Lagging is needed for a steam autoclave's vessel, 460 mm in outside diameter and up to 138 °C hot, so that its outer face stays below 60 °C in air at 25 °C; 300 a year. Heights are from the shell's lower edge and angles anticlockwise from the right, seen from above: the rim flange begins at 733 mm, the dished bottom and its drain socket hang down to −114 mm, a drain pipe passes below at −124 mm, and four legs 50 mm wide at 25°, 155°, 205° and 335° come up to 60 mm. Pipe sockets, whose faces at radius 257 mm must stay outside the lagging, have diameters of 22 mm at 2°/664, 349°/639, 310°/640, 230°/640, 180°/540, 4°/145, 355°/145, 110°/104 and 119°/72 mm, 32 mm at 138°/670 and 54°/660 mm, and 60 mm at 90°/38 mm.

Glass-fibre felt stands 138 °C and bends round the vessel, so the jacket is one flat piece, cut to shape, wrapped round the shell and held by steel bands. It is 20 mm thick. Taking 0.05 W/m·K for the felt and 8 W/m²·K for the air outside, the heat flow is 113 / (0.4 + 0.125) = 215 W/m² and the outer face reaches about 52 °C. With 10 mm it would be about 68 °C. The sockets' faces still stand 7 mm proud.

The jacket is 850 mm high. It stops 3 mm below the flange and hangs 120 mm below the shell as a skirt, which shelters the dished bottom without a second, shaped piece and clears the drain pipe by 4 mm.

Each socket has a window 2 mm larger all round. The legs have slots open at the bottom. The two ends meet at the front, 270°, with a 1 mm gap, 40° from the nearest socket, so the joint cuts no window.

The model, in OpenSCAD:

```openscad
// Jacket. z is counted from the floor; the shell's lower edge lies at z = 260.

$fn = 360;

BORE = 454;
WALL = 3;  // wall
R_OUT = BORE / 2 + WALL;
RIM_Z = 1033;
FLANGE_H = 40;
SHELL_TOP = RIM_Z - FLANGE_H;
SEAM_AT = 270;
LEG_ANGLES = [25, 155, 205, 335];
LEG_W = 50;
LEG_TOP = 320;
JACKET_T = 20;
JACKET_GAP = 1;
JACKET_LOW = 140;
JACKET_TOP = SHELL_TOP - 3;

// boss diameters
SMALL_BOSS = 22;
VENT_BOSS = 32;
RELIEF_BOSS = 32;
HEATER_BOSS = 60;

// angle, z, boss diameter
PORTS = [
    [138, 930, RELIEF_BOSS],  // relief
    [54, 920, VENT_BOSS],     // vent
    [2, 924, SMALL_BOSS],     // transmitter
    [349, 899, SMALL_BOSS],   // load probe
    [180, 800, SMALL_BOSS],   // gauge
    [119, 332, SMALL_BOSS],   // low water
    [110, 364, SMALL_BOSS],   // full water
    [4, 405, SMALL_BOSS],     // control
    [355, 405, SMALL_BOSS],   // record
    [310, 900, SMALL_BOSS],   // switch
    [230, 900, SMALL_BOSS],   // vacuum
    [90, 298, HEATER_BOSS],   // heater
];
SIDES = [-1, 1];

function polar(r, angle) = [r * cos(angle), r * sin(angle)];

// A rolled sheet; its windows are [angle, z, width, height].
module wrap(inner, t, low, top, seam_at, gap, windows = []) {
    difference() {
        translate([0, 0, low])
            linear_extrude(top - low)
                difference() {
                    circle(inner + t);
                    circle(inner);
                    sector(seam_at, gap);
                }
        for (w = windows)
            translate([0, 0, w[1] - w[3] / 2])
                linear_extrude(w[3])
                    sector(w[0], w[2]);
    }
}

// A wedge from the chamber's axis, so wide on the shell.
module sector(angle, width) {
    half = width / 2 / R_OUT * 180 / PI;
    polygon([[0, 0], for (s = SIDES) polar(2 * R_OUT, angle + s * half)]);
}

JACKET_WINDOWS = [
    for (p = PORTS) [p[0], p[1], p[2] + 4, p[2] + 4],
    for (angle = LEG_ANGLES) [angle, JACKET_LOW, LEG_W + 4, 2 * (LEG_TOP + 2 - JACKET_LOW)],
];

wrap(R_OUT, JACKET_T, JACKET_LOW, JACKET_TOP, SEAM_AT, JACKET_GAP, JACKET_WINDOWS);
```
